Please design the first pinion of a small servo's gear train. It goes on a motor shaft of 1.0 mm that stands 3 mm out of the motor's face, which is the datum. The motor's nose, 3 mm across, rises 0.6.

It drives a steel wheel: 46 teeth, module 0.2, 20 degrees, profile shift -0.4, full addendum, teeth thinned by 0.03. The centres are 5.6 apart and the wheel's teeth lie 2.1 to 2.9 above the face. The mesh as a whole should be thinned by 0.04.

The pinion turns inside a pocket 3.04 across with its ceiling at 3.2, and the pocket is lowered over it once it is on the shaft. Stall torque is 4.4 mN m, free speed 20,400 rpm, in grease. We need 20,000 a year.

Centres of 5.6 at module 0.2 make 56 teeth in all, so the pinion has 10. So few teeth would be undercut, and a shift of +0.4 nearly removes that while it balances the wheel's -0.4. The addendum is cut to 0.9 to keep a land on the tips. The tip circle is then 2.52, which passes the 3.04 pocket.

Brass C360 comes as drawn pinion wire with the teeth already on it. The lathe only has to drill, part off and chamfer, and the bore is reamed last.

The wall between bore and tooth root is only 0.33. The press fit is therefore light, 0.004, and a drop of retaining compound carries the torque.

The length is 1.8. With its end flush with the shaft, the pinion covers 1.2 to 3.0 above the motor's face. That spans the wheel's teeth, though the end chamfer trims the pinion's tips over the last 0.05 of them. It clears the nose by 0.6 and the ceiling by 0.2.

The part in CadQuery (millimetres):

```python
"""Motor pinion. z = 0 is its lower end, 1.2 above the motor's face; the chamfered end is up, away from the motor."""

import math
import cadquery as cq

LEAD_IN = 0.15


class Gear:
    def __init__(self, module, teeth, shift, addendum, thinned):
        self.module = module
        self.teeth = teeth
        self.shift = shift
        self.addendum = addendum
        self.thinned = thinned


MOTOR_PINION = Gear(0.2, 10, 0.4, 0.9, 0.01)
PRESSURE_ANGLE = 20
DEDENDUM = 1.25
ROOT_FILLET = 0.38  # in modules, as on the basic rack of ISO 53


def tip_d(gear):
    return gear.module * (gear.teeth + 2 * (gear.shift + gear.addendum))


def root_d(gear):
    return gear.module * (gear.teeth + 2 * (gear.shift - DEDENDUM))


PINION_PRESS = 0.004
MOTOR_PINION_L = 1.8
SHAFT_D = 1


def flank(gear):
    """Radius and half angle of a tooth at both ends of its root fillet, and at the foot, middle and tip of its involute."""
    alpha = math.radians(PRESSURE_ANGLE)
    pitch = gear.module * gear.teeth / 2
    base, root, tip = pitch * math.cos(alpha), root_d(gear) / 2, tip_d(gear) / 2
    thick = gear.module * (math.pi / 2 + 2 * gear.shift * math.tan(alpha)) - gear.thinned
    involute = lambda a: math.tan(a) - a
    half = lambda r: thick / (2 * pitch) + involute(alpha) - involute(math.acos(min(base / r, 1)))
    spread = math.asin(ROOT_FILLET * gear.module / (root + ROOT_FILLET * gear.module))
    blend = (root + ROOT_FILLET * gear.module) * math.cos(spread)
    radii = [blend, base, (2 * base + tip) / 3, tip]
    return [(root, math.degrees(half(blend) + spread))] + [(r, math.degrees(half(r))) for r in radii]


def polar(radius, degrees):
    return radius * math.cos(math.radians(degrees)), radius * math.sin(math.radians(degrees))


def teeth(gear):
    """Section of a spur gear with a tooth on +x."""
    side, step = flank(gear), 360 / gear.teeth
    (root, root_half), (tip, _) = side[0], side[-1]
    fillet = ROOT_FILLET * gear.module
    section = cq.Workplane("XY").moveTo(*polar(root, -root_half))
    for k in range(gear.teeth):
        up, down = ([polar(r, k * step + way * a) for r, a in side] for way in (-1, 1))
        section = (
            section.radiusArc(up[1], fillet)
            .lineTo(*up[2])
            .threePointArc(up[3], up[4])
            .threePointArc(polar(tip, k * step), down[4])
            .threePointArc(down[3], down[2])
            .lineTo(*down[1])
            .radiusArc(down[0], fillet)
            .threePointArc(polar(root, (k + 0.5) * step), polar(root, (k + 1) * step - root_half))
        )
    return section.close()


def turned(profile):
    """Round piece from its half section (radius, height)."""
    return cq.Workplane("XZ").polyline(profile).close().revolve(360, (0, 0, 0), (0, 1, 0))


def end_chamfer(across, top, size=LEAD_IN):
    """What a chamfer takes off the upper ends of teeth."""
    return turned([(across / 2 - size, top), (across / 2 + size, top), (across / 2 + size, top - 2 * size)])


result = (
    teeth(MOTOR_PINION)
    .extrude(MOTOR_PINION_L)
    .cut(end_chamfer(tip_d(MOTOR_PINION), MOTOR_PINION_L))
    .faces(">Z")
    .workplane()
    .hole(SHAFT_D - PINION_PRESS)
)
```
